A snap mechanism's compression spring pushes against this seat, which rocks as the crank at the spring's other end swings. There are two in each switch, 40,000 a year. Measure from the rocking axis.

- Spring: 14.4 mm outside, 9.2 inside, up to 397 N. Its end sits 2.5 mm from the axis, on the crank's side.
- A flat guide, 2 × 5 mm, runs inside the spring and slides through the seat. Its end moves from 4.1 mm short of the axis to 2.5 mm past it, and must never lose its guidance.
- The split plastic case offers two ribs, from 7.6 to 10 mm each side of the centre, with 5.2 mm bores on the rocking axis. The guide's 2 mm thickness lies along that axis.
- It rocks about 15° one way and 12° the other; the case wall is 4 mm beyond the axis.

The seat needs a flat face for the spring, two trunnions and a long slot. Zinc die casting forms these together, parted through the trunnions, with the slot on a core.

The disc is 14.4 mm across, like the spring, and fits between the ribs. It reaches only 1 mm past the axis, so its edge clears the case wall when it rocks.

The trunnions are 4.9 mm thick. Each takes half of 397 N, about 17 MPa on its rib. With the load some 2 mm from the root, bending is 198 × 2 / 11.5 = 34 MPa.

A nose 10 mm long and 8.6 mm across stands inside the spring and centres it. It also holds the guide: when the guide's end is 4.1 mm short of the axis, 8.4 mm of it is still in the slot. The slot is 5.4 × 2.4 mm at its wide end and tapers to about 5.1 × 2.1 at the nose's tip.

The part in CadQuery (millimetres):

```python
"""Spring seat."""

import cadquery as cq

DRAFT = 0.5
CAST_DRAFT = 1
TRUNNION = 5
GUIDE_T = 2
GUIDE_W = 5
DRIVE_SPRING = dict(wire=2.6, outer=14.4, active_coils=5.5, free_length=31.8)

# "YX" looks down: its normal is -Z, its local x runs along Y
upper = cq.Workplane("XY").circle(DRIVE_SPRING["outer"] / 2).extrude(1, taper=CAST_DRAFT)
lower = cq.Workplane("YX").circle(DRIVE_SPRING["outer"] / 2).extrude(TRUNNION / 2, taper=CAST_DRAFT)
trunnion = cq.Workplane("YZ").workplane(offset=-10.5).circle(TRUNNION / 2 - 0.05).extrude(21)
stem = (
    cq.Workplane("YX")
    .workplane(offset=TRUNNION / 2)
    .circle(4.3)
    .extrude(12.5 - TRUNNION / 2, taper=CAST_DRAFT)
)
slot = (
    cq.Workplane("YX")
    .workplane(offset=-TRUNNION / 2)
    .rect(GUIDE_W + 0.4, GUIDE_T + 0.4)
    .extrude(12.5 + TRUNNION / 2, taper=DRAFT)
)

result = upper.union(lower).union(trunnion).union(stem).cut(slot)
```
